This is the edge beam of a folding wheelchair ramp: it holds one end of a row of cross-laid deck pieces and keeps wheels from running off. Measured from its outer face (y = 0), underside (z = 0) and mid-length (x = 0), the deck pieces are 16 mm deep, stand at z = 2.5 and reach in to y = 9; they need at least 12 mm of cover, and 4.8 mm tapping screws enter them from above at y = 16, x = 0 and ±517. The wheel guard must rise at least 25 mm above the deck's top at z = 18.5, and the whole part must stay within 26 mm of the outer face, 55 mm of height and 540 mm either way of mid-length. It carries 225 N·m at mid-length, and the end deck pieces pry its grip open with up to 75 N·m at each end, some 15,000 times. It lives outdoors; 10,000 are needed a year.

The section is constant and the volume is 10,000, so I extrude it in 6061-T6, saw it to 1,068 mm and anodise it.

A 2 mm kerb rises to 50 mm and ends in a 5 mm square bead, which puts metal far from the neutral axis. With 57,700 mm⁴ and 32 mm to the top, 225 N·m gives 125 MPa, about half of yield.

The channel is 16.5 mm high, so 16 mm deck pieces slide in, and its lower flange has a 1 mm lead-in slope. The 3 mm top flange covers 13 mm of deck. The prying works on that flange's root, so it has a 2 mm radius; the box wall behind it leans back 2 mm to make room. A narrow closed box beside the channel stiffens the rail in twist.

The screw holes are 5.5 mm, for clearance. The kerb's ends are milled to a 30 mm curve, so no sharp corner stands up.

The part in OpenSCAD (millimetres):

```openscad
// Outer rail. Origin under the kerb's outer face; the channel opens toward +y.

$fn = 96;

HEIGHT = 50;
RAIL_L = 1068;
LOW_FLANGE = 2.5;
RAIL_H = 22;
TOP_FLANGE = 3;
BOX_WALL = 3.2;
LEAD_IN_L = 4;  // the lower flanges end in a slope that lifts the deck into the channel
LEAD_IN_H = 1;
EDGE_R = 0.5;
ROOT_R = 1;
KERB_T = 2;
KERB_ROOT_R = 2;
KERB_BEAD = 5;
KERB_END_Z = RAIL_H + 1;  // each end of the kerb curves back from this height
KERB_END_R = 30;
KERB_BLEND_R = 6;
OUTER_W = 22;
BOX_W = 9;
RELIEF_Z = 8;  // above this the box wall leans back, to round the root of the flange that the end deck pieces pry on
RELIEF_R = 2;
OUTER_FOOT_W = 24;
DECK_CLEAR = 5.5;
SCREW_X = 517;
SCREW_INSET = 7;  // inset from the channels' floors
RAIL_HOLES_X = [-SCREW_X, 0, SCREW_X];

wall = BOX_W - BOX_WALL;
roof = RAIL_H - TOP_FLANGE;
bead_z = HEIGHT - KERB_BEAD;
eps = 0.01;

function unit(v) = v / norm(v);

// Points along an arc, both ends included.
function arc(centre, r, from, to) =
    let (n = max(1, ceil($fn * abs(to - from) / 360)))
    [for (i = [0:n]) let (a = from + (to - from) * i / n) centre + r * [cos(a), sin(a)]];

// Points that round corner p, between its neighbours a and b.
function corner(a, p, b, r) =
    r == 0 ? [p] :
    let (
        u = unit(a - p),
        v = unit(b - p),
        half = acos(u * v) / 2,
        centre = p + unit(u + v) * r / sin(half),
        start = p + u * r / tan(half) - centre,
        from = atan2(start.y, start.x),
        turn = cross(u, v) < 0 ? 1 : -1
    )
    arc(centre, r, from, from + turn * (180 - 2 * half));

// Polygon from [y, z, corner radius] points.
module rounded_polygon(points) {
    n = len(points);
    xy = [for (p = points) [p[0], p[1]]];
    polygon([
        for (i = [0:n - 1])
            each corner(xy[(i + n - 1) % n], xy[i], xy[(i + 1) % n], points[i][2])
    ]);
}

// Full-length bar with the given (y, z) section.
module bar() {
    rotate([90, 0, 90])
        linear_extrude(height = RAIL_L, center = true)
            children();
}

// Section of a channel's lower flange with its lead-in.
module low_flange(start, end) {
    rounded_polygon([
        [start, 0, 0],
        [end, 0, EDGE_R],
        [end, LOW_FLANGE - LEAD_IN_H, EDGE_R],
        [end - LEAD_IN_L, LOW_FLANGE, 0],
        [start, LOW_FLANGE, 0]
    ]);
}

module void() {
    rounded_polygon([
        [KERB_T, LOW_FLANGE, EDGE_R],
        [wall, LOW_FLANGE, EDGE_R],
        [wall, RELIEF_Z, EDGE_R],
        [wall - RELIEF_R, roof, EDGE_R],
        [KERB_T, roof, EDGE_R]
    ]);
}

module rail() {
    bar() {
        difference() {
            rounded_polygon([
                [0, 0, EDGE_R],
                [BOX_W, 0, 0],
                [BOX_W, RELIEF_Z, 0],
                [BOX_W - RELIEF_R, roof, RELIEF_R],
                [OUTER_W, roof, EDGE_R],
                [OUTER_W, RAIL_H, ROOT_R],
                [KERB_T, RAIL_H, KERB_ROOT_R],
                [KERB_T, bead_z, EDGE_R],
                [KERB_BEAD, bead_z, EDGE_R],
                [KERB_BEAD, HEIGHT, ROOT_R],
                [0, HEIGHT, ROOT_R]
            ]);
            void();
        }
        low_flange(BOX_W - eps, OUTER_FOOT_W);
    }
}

// side view, with the kerb's ends curving back
arc_x = RAIL_L / 2 - KERB_END_R;
blend_z = HEIGHT - KERB_BLEND_R;
blend_x = arc_x + sqrt(pow(KERB_END_R - KERB_BLEND_R, 2) - pow(blend_z - KERB_END_Z, 2));
blend_a = atan2(blend_z - KERB_END_Z, blend_x - arc_x);  // where the end's arc meets the blend

module side() {
    translate([0, OUTER_FOOT_W + eps, 0])
        rotate([90, 0, 0])
            linear_extrude(height = OUTER_FOOT_W + 2 * eps)
                hull()
                    for (m = [0, 1])
                        mirror([m, 0])
                            polygon(concat(
                                [[RAIL_L / 2, -eps]],
                                arc([arc_x, KERB_END_Z], KERB_END_R, 0, blend_a),
                                arc([blend_x, blend_z], KERB_BLEND_R, blend_a, 90)
                            ));
}

module screw_holes() {
    for (x = RAIL_HOLES_X)
        translate([x, BOX_W + SCREW_INSET, roof - eps])
            cylinder(d = DECK_CLEAR, h = TOP_FLANGE + 2 * eps);
}

difference() {
    intersection() {
        rail();
        side();
    }
    screw_holes();
}
```
